The front wheels of a robotic mower are each made of two pieces that meet in the wheel's middle plane, and this is one such piece. The wheel turns on a fixed 6 mm steel axle, 37.5 mm above the lawn, in a fork whose legs are 48 mm apart and whose crown is 40.5 mm above the axle. It swivels on soft turf and must not cut into it. A kerb drop puts 160 N on one wheel. Mud, water and grass surround it, and none should collect inside. Four pieces go into each mower, which makes 120,000 a year, so one tool for all of them is worth some thought.

One mould serves both halves if each fits its own twin. So each half carries a 2.8 mm peg at 15 mm from the axle on one side, and a 3 mm hole at the same distance on the other. Turned face to face, the peg of each finds the hole of the other.

Polypropylene is cheap, slides on steel without grease and welds well. The halves are hot-plate welded round their 2.5 mm rims and at their hubs, so the wheel is hollow and light.

The weld uses up about 0.5 mm of each half, so rim and hub are moulded 0.5 mm past the joint, and both are welded. If they ended in one plane with the bosses of peg and hole, and only the rims were melted, cold hubs and bosses would hold the rims apart. Hubs that only touch would also let water creep from the axle into the hollow. The bosses stay cold, so they end 0.3 mm short of the joint and can't meet before the rims are home. The hub's bore opens to 8.4 mm over the last 2 mm before the joint, which leaves a 1.25 mm wall to weld and 1.2 mm round the axle for the bead. The hot plate needs pockets for the pegs and bosses, and the welding machine's stops set the width of 46 mm.

The wheel is 75 mm across and 46 mm wide, which leaves 1 mm to each leg. A 17 mm radius rounds its shoulder, so it rolls over the turf when it swivels instead of digging in. The hub's bore is 6.3 mm at the sides and widens to 6.8 mm by its draft before it opens for the bead, so it bears near its two ends: over 5 mm at each, 160 / (6 x 10) is 2.7 MPa. The hub stands 1 mm proud of the side, so only its small face can rub on the fork.

The model, in FreeCAD:

```python
"""Caster wheel half, as moulded. Two of them are hot-plate welded at rim and hub, each one's peg in the other's hole; the weld brings their joint to z = 0."""

import math
import FreeCAD as App
import Part
from FreeCAD import Vector

CASTER_R = 37.5
CASTER_W = 46
CASTER_EDGE = 17
CASTER_T = 2.5
CASTER_PIN_D = 6
WELD = 0.5  # of rim and hub, used up by the weld
BEAD_BORE, BEAD_ROOM = 8.4, 2  # the hub's bore at the joint, and its depth from there: room for the bead round the axle
BOSS_BACK = 0.3  # the bosses stay cold, and end short of the joint


def rounded(corners):
    """A flat face in the XZ plane through corners (x, z, radius)."""
    points = [Vector(x, 0, z) for x, z, r in corners]
    arcs, ends = [], []
    for k, (x, z, r) in enumerate(corners):
        p = points[k]
        if not r:
            arcs.append(None)
            ends.append((p, p))
            continue
        a, b = ((points[(k + way) % len(points)] - p).normalize() for way in (-1, 1))
        half = a.getAngle(b) / 2
        start, end = p + a * (r / math.tan(half)), p + b * (r / math.tan(half))
        middle = p + (a + b).normalize() * (r / math.sin(half) - r)
        arcs.append(Part.Arc(start, middle, end).toShape())
        ends.append((start, end))
    edges = []
    for k, arc in enumerate(arcs):
        edges.append(Part.LineSegment(ends[k - 1][1], ends[k][0]).toShape())
        if arc:
            edges.append(arc)
    return Part.Face(Part.Wire(edges))


def slope(degrees):
    return math.tan(math.radians(degrees))


def profile(points):
    """A face through points (x, z) or (x, z, corner radius)."""
    return rounded([(*p, 0)[:3] for p in points])


def peg(d, z0, z1, at=(0, 0), draft=0.0):
    """A round boss or hole, d across at z0, that widens by its draft up to z1."""
    base, height = Vector(*at, z0), z1 - z0
    if draft:
        return Part.makeCone(d / 2, d / 2 + height * slope(draft), height, base)
    return Part.makeCylinder(d / 2, height, base)


half, t, bore = CASTER_W / 2, CASTER_T, CASTER_PIN_D / 2 + 0.15
tread = [(CASTER_R, -WELD), (CASTER_R - 0.6, half - 1, CASTER_EDGE), (7, half - 1), (6.5, half), (bore, half)]
hub = [(bore + 0.25, BEAD_ROOM), (BEAD_BORE / 2, BEAD_ROOM), (BEAD_BORE / 2, -WELD), (bore + 2.3, -WELD), (bore + 2.6, half - 1 - t)]
section = profile([*tread, *hub, (CASTER_R - 0.6 - t, half - 1 - t, CASTER_EDGE - t), (CASTER_R - t, -WELD)])
wheel = section.revolve(Vector(0, 0, 0), Vector(0, 0, 1), 360)
wheel = wheel.multiFuse([peg(5.6, BOSS_BACK, half - 2.5, (0, -15), 0.6), peg(3.6, BOSS_BACK, half - 2.5, (0, 15), 0.6), peg(2.8, -3, 1, (0, 15))])
wheel = wheel.cut(peg(3, 0, half - 4, (0, -15), -0.6))

result = wheel.removeSplitter()
Part.show(result)
```
